- Carries a robot's power electronics as one unit that is wired on the bench and lowered into the hull.
- Datum: the load deck's middle; places are (across, back) in mm.
- Supports: six M5 standoffs, 12 mm high, of which 9 mm stand above the hull's floor, at (±98, −90), (±135, 20) and (±135, 86).
- Room: ±152 across, from −101 (motors) to 108 (battery stop); on the way down only ±150 (axle screws), and back to 100 (frame tube).
- Motor cables arrive from the front, two from each motor, within 17 mm of 58 mm left and right.
- Units, with M4 hole spacings: motor driver 184 × 90 (150 × 78), fuse holder 28 × 80 (68), contactor 46 × 76 (64), converter 50 × 86 (74), terminal rails with their units 50 × 102 (93) and 87 × 62 (53).
- Circuit board: 84 × 70, M3 holes at 74 × 60.
- Under 2.5 kg in all; jolts of twice that weight.
- No access from below once fitted. 20 a year.

A flat 292 × 194 mm sheet uses the room and leaves at least 4 mm to the motors, and 3 mm to the frame tube as it is lowered. The load is below 50 N on six supports, so 3 mm 5052 is chosen for its threads: it is thick enough to hold pressed-in nuts.

The driver sits centred at the front, so that both motors' cables run straight back to it. The fuse holder and the longer terminal rail stand on either side of it. Contactor, converter, circuit board and the shorter rail form a second row behind.

Fourteen 5.4 mm holes take M4 press nuts from below, so every unit is screwed down from above, and can be changed with the plate in place. Four 4.2 mm holes take standoffs for the board. The nuts and the ends of the M4 × 10 screws reach at most 6 mm down, within the 9 mm under the plate. Six 5.5 mm holes meet the hull's supports.

Everything is laser-cut in one pass, with no folds, and needs no coating inside the hull.

The part in build123d (millimetres):

```python
"""Electronics plate."""

from build123d import *

SIDES = (1, -1)  # each way from a middle line
CLEAR = {3: 3.4, 4: 4.5, 5: 5.5, 6: 6.6, 8: 9, 10: 11}  # ISO 273 clearance holes
CLINCH_HOLE = {4: 5.4, 6: 8.7}
STANDOFF_HOLE = {3: 4.2, 5: 7.1}
SHEET = 3
BOARD_INSET = 5
DECKPLATE_W = 292
DECKPLATE_L = 194
DECKPLATE_CORNER = 5
DECKPLATE_SCREWS = [(s * x, y) for x, y in ((135, 20), (135, 86), (98, -90)) for s in SIDES]
DRIVER_AT = (0, -43)
DRIVER_SCREWS = [(x, y) for x in (-75, 75) for y in (-39, 39)]
FUSE_AT = (-120, -40)
FUSE_SCREWS = [(0, -34), (0, 34)]
CONTACTOR_AT = (-100, 52)
CONTACTOR_SCREWS = [(0, -32), (0, 32)]
CONVERTER_AT = (-40, 50)
CONVERTER_SCREWS = [(0, -37), (0, 37)]
RAIL_AT, RAIL_L, RELAY_AT, RELAY_RAIL_L, RAIL_SCREW_INSET = (123, -43), 102, (112, 53), 62, 4.5  # TS 35 x 7.5, EN 60715
POWER_BOARD, POWER_AT = (84, 70), (34, 53)


def around(centre, places):
    return [(centre[0] + x, centre[1] + y) for x, y in places]


def corners(x, y):
    return [(i * x, j * y) for i in (-1, 1) for j in (-1, 1)]


def board_holes(size, centre=(0, 0)):
    return around(centre, corners(size[0] / 2 - BOARD_INSET, size[1] / 2 - BOARD_INSET))


UNIT_SCREWS = [place for at, screws in [(DRIVER_AT, DRIVER_SCREWS), (FUSE_AT, FUSE_SCREWS), (CONTACTOR_AT, CONTACTOR_SCREWS), (CONVERTER_AT, CONVERTER_SCREWS)]
               for place in around(at, screws)]


def rail_holes(length):
    return [(0, s * (length / 2 - RAIL_SCREW_INSET)) for s in SIDES]


RAIL_SCREWS = around(RAIL_AT, rail_holes(RAIL_L)) + around(RELAY_AT, [(y, x) for x, y in rail_holes(RELAY_RAIL_L)])
GEAR_SCREWS = UNIT_SCREWS + RAIL_SCREWS

with BuildPart() as part:
    with BuildSketch():
        RectangleRounded(DECKPLATE_W, DECKPLATE_L, DECKPLATE_CORNER)
    extrude(amount=SHEET)
    for d, places in [(CLEAR[5], DECKPLATE_SCREWS), (CLINCH_HOLE[4], GEAR_SCREWS), (STANDOFF_HOLE[3], board_holes(POWER_BOARD, POWER_AT))]:
        with Locations(*places):
            Hole(d / 2)

result = part.part
```
